Job: give the thumb a first stop in a pipette, then yield 3 mm against a spring to clear the last drop. Heights count from the underside of a fixed retainer, against which a spring holds the sleeve up.

Requirements:
- Slide in the retainer's 11.2 mm bore, which is 6.5 mm long; below it the barrel's bore is 12.5 mm.
- Meet a plastic stop nut, 11.6 mm across, at 22 mm.
- Clear a 9 mm clip that hangs up to 10.7 mm below the nut's face and enters first.
- Below, a catch bush, held down by the spring, has a landing shoulder 4.2 mm under the datum and an 8.44 mm neck rising to 7.7 mm above it. The sleeve lands on the shoulder after 3 mm. When the knob is pulled out, the bush lifts by up to 3 mm, until its shoulder meets the sleeve.
- The spring, 12 mm outside with 1 mm wire, pushes up from below with 12 to 17 N.
- Carry 30 N from the thumb.
- Stand steam at 121 °C.
- 20,000 a year.

The landing face sets the measured volume, so it has to be square to the bore and must not creep. I turn the sleeve from 6061-T6, with stop face, tube and flange in one chucking, and anodise it.

The tube is 11.08 mm outside, 0.06 mm clear of the retainer each side. A 12.3 mm flange keeps it from leaving upward. This flange is 1.2 mm thick, which leaves the required 3 mm to the shoulder below.

The clip needs room inside, so the top is bored to 9.8 mm for 12 mm, with a chamfer that leads the clip in. Below that the bore is 8.5 mm and runs on the bush's neck. The cup leaves a wall of 0.64 mm, where 30 N makes only 1.4 MPa. The rim that meets the nut is 0.44 mm wide and presses on the plastic with about 2 MPa.

The model, in FreeCAD:

```python
"""Stop sleeve. The stop nut lands on its rim (first stop), and its flange bottoms on the catch bush (second stop).
Z = 0 is the underside of the flange, 1.2 mm below the brief's datum."""

import FreeCAD as App
import Part
from FreeCAD import Vector

RUN = 0.06  # play of machined running fits
STROKE = 10
OVERRUN = 0.5
TIP_SEAT = 7
TIP_L = 50
CONE_Z = TIP_L - TIP_SEAT  # the cone's end, from which the pipette's heights count
BARREL_TOP = CONE_Z + 177
RETAINER_L = 5
STOP_D, STOP_CUP_D, STOP_FLANGE_D, STOP_FLANGE_T, STOP_HOLE_D = 11.2, 9.8, 12.3, 1.2, 8.5
ROD_TOP = CONE_Z + 171.5
STOP_CUP_L = 12
STOP_MOUTH_D = 10.2
COLLAR_Z = 41
NUT_L = 8
NUT_Z = ROD_TOP + COLLAR_Z - OVERRUN - NUT_L
STOP_Z, STOP_TOP = BARREL_TOP - RETAINER_L - STOP_FLANGE_T, NUT_Z - STROKE

top = STOP_TOP - STOP_Z
stop = Part.makeCylinder(STOP_FLANGE_D / 2, STOP_FLANGE_T)
stop = stop.fuse(Part.makeCylinder(STOP_D / 2 - RUN, top)).removeSplitter()
stop = stop.cut(Part.makeCylinder(STOP_HOLE_D / 2, top))
stop = stop.cut(Part.makeCylinder(STOP_CUP_D / 2, STOP_CUP_L, Vector(0, 0, top - STOP_CUP_L)))
mouth = (STOP_MOUTH_D - STOP_CUP_D) / 2
stop = stop.cut(Part.makeCone(STOP_CUP_D / 2, STOP_MOUTH_D / 2, mouth, Vector(0, 0, top - mouth)))  # leads the nut's clip in

result = stop.removeSplitter()
Part.show(result)
```
